The upper arm of a fighting robot twists 47° each way under a drive of 2.5 N m peak, and this part must stop it mechanically 3° beyond that. It turns with the joint, clamped between the flat end of a hub and the elbow bracket by four M3 screws on a 14 mm circle round a 6 mm spigot; a fixed steel pin, 3 mm thick, stands 17 mm from the axis, midway between two screws at mid-travel, and reaches 1.6 mm past the hub's end face. The arm is 42 mm in diameter here, and 100 parts are needed a year for indoor use.

A flat disc with a curved slot does the job: the pin stands in the slot, and the slot's ends are the stop. It is laser-cut from 1.9 mm 5052 sheet and anodised black. At that thickness the pin ends 0.3 mm short of the elbow bracket and can't rub on it.

The slot is 3.3 mm wide, so the pin runs free. Its round ends are centred at 49.5° each way. The 0.15 mm of play at each end is worth another 0.5° at 17 mm radius, and the pin lands at 50°.

At peak torque the pin presses with 2.5 / 0.017 = 147 N on 3 × 1.6 mm, or 31 MPa, far below the sheet's yield. The disc has the arm's full 42 mm diameter, which leaves 2.35 mm of metal outside the slot and keeps the ring closed.

The hub's four screws pass through 3.4 mm holes, and a 6.2 mm hole centres the disc on the spigot.

The model, in CadQuery:

```python
"""Twist stop disc."""

import math
import cadquery as cq

THIN = 1.9
CLEAR = {2.5: 2.9, 3: 3.4, 4: 4.5}  # clearance holes, ISO 273 medium
OVERRUN = 3  # a hard stop lies so far past the controller's limit
BARREL_D = 42
FLANGE_PCD = 14
CASE_PCD = 34
SPIGOT = 6
ARM_PIN, ARM_PIN_PLAY = (3, 10), 0.3  # a dowel in the housing runs in the stop disc's slot
ARM_RANGE = dict(pitch=(-30, 165), roll=(10, 100), twist=(-47, 47), elbow=(0, 127), wrist=(-90, 90))


def sin(angle):
    return math.sin(math.radians(angle))


def cos(angle):
    return math.cos(math.radians(angle))


def arc_slot(radius, width, first, last, start, end):
    """A slot about z whose round ends are centred at the angles first and last."""

    def point(r, angle, along=0):
        return (r * cos(angle) - along * sin(angle), r * sin(angle) + along * cos(angle))

    inner, outer = radius - width / 2, radius + width / 2
    middle = (first + last) / 2
    return (
        cq.Workplane("XY", origin=(0, 0, start))
        .moveTo(*point(outer, first))
        .threePointArc(point(outer, middle), point(outer, last))
        .threePointArc(point(radius, last, width / 2), point(inner, last))
        .threePointArc(point(inner, middle), point(inner, first))
        .threePointArc(point(radius, first, -width / 2), point(outer, first))
        .close()
        .extrude(end - start)
    )


axis = "twist"

low, high = ARM_RANGE[axis]
past = OVERRUN - math.degrees(ARM_PIN_PLAY / CASE_PCD)
disc = (
    cq.Workplane("XY")
    .circle(BARREL_D / 2)
    .circle((SPIGOT + 0.2) / 2)
    .extrude(THIN)
    .faces(">Z")
    .workplane(origin=(0, 0, 0))
    .polarArray(FLANGE_PCD / 2, 45, 360, 4)
    .hole(CLEAR[3])
    .cut(arc_slot(CASE_PCD / 2, ARM_PIN[0] + ARM_PIN_PLAY, low - past, high + past, 0, THIN))
)

result = disc
```
